Close the open end of a hollow polypropylene float, 56 mm across, that steers a pool cleaner and has to stay dry inside at 3 m of depth for its whole life. The shell's mouth has a recess 53.8 mm in diameter and 2 mm deep; measured outward from the mouth, an arm's ring, 49.1 mm in bore and 12 mm wide, lies against the mouth and must be held there after it has been pushed on once. Each of the 30,000 floats a year needs one, and a lighter one gives more lift.

The surest seal on a polypropylene shell is a weld, so the cap is polypropylene too and has a 54.2 mm rim, 2 mm thick, that ultrasonic welding drives into the recess. A 53.7 mm rim would drop in with 0.05 mm of room a side, have nothing to melt and not seal; 54.2 mm gives the weld 0.2 mm a side to melt. Only the 0.5 mm that enters first is 53.7 mm across, to lead it in. Flash at the mouth is trimmed off, since the arm's ring has only 0.1 mm to spare before the bead.

From the rim a hollow boss, 49 mm across, carries the arm's ring. Beyond the ring's 12 mm a bead 0.7 mm high snaps behind it, and the end tapers so that the ring starts easily. Being hollow, the boss adds lift as well as a seat.

Walls are 2 mm. Three metres of water press with 0.03 MPa, and the flat end, 45 mm across inside, sees about 1.24 × 0.03 × 22.5² / 2² = 4.7 MPa even if its edge is free to turn. It is moulded as a shallow cup, with two splits for the seat behind the bead.

The model, in OpenSCAD:

```openscad
// Float cap. Z runs outward along the float's axis from the float's middle; the shell's mouth is at Z = 26.25.

$fn = 96;

PLAY = 0.25; // running play between mouldings, a side
BARREL_L = 38;
DOG_L = 7;
RING_L = 12;
FLOAT_D = 56;
FLOAT_L = 90;
FLOAT_END_D = 49;
FLOAT_WALL = 2;
STRUT_X = BARREL_L / 2 + DOG_L + PLAY;

// The outside of a float's end, from its shoulder to the axis, with the bead over which a press snaps a strut's ring for good.
function float_end() =
    let (seat = FLOAT_END_D / 2, end = FLOAT_L / 2, bead = STRUT_X + RING_L + 0.1)
    [
        [seat, STRUT_X],
        [seat, bead],
        [seat + 0.7, bead + 0.3],
        [seat + 0.65, bead + 1],
        [seat - 0.3, end - 1.5],
        [seat - 0.8, end - 0.5],
        [seat - 1.8, end],
        [0, end]
    ];

// The rim is drawn as moulded, with 0.2 mm a side to melt in the shell's recess; its first 0.5 mm leads it in.
rim = FLOAT_D / 2 - 0.9;
room = FLOAT_END_D / 2 - FLOAT_WALL;
end = FLOAT_L / 2 - FLOAT_WALL;
lead = rim - 0.25;
step = STRUT_X - FLOAT_WALL + 0.5;

module cap() {
    rotate_extrude()
        polygon(concat(
            [
                [room, STRUT_X - FLOAT_WALL],
                [lead, STRUT_X - FLOAT_WALL],
                [lead, step],
                [rim, step],
                [rim, STRUT_X]
            ],
            float_end(),
            [
                [0, end],
                [room - 1.3, end],
                [room - 0.3, end - 1]
            ]
        ));
}

cap();
```
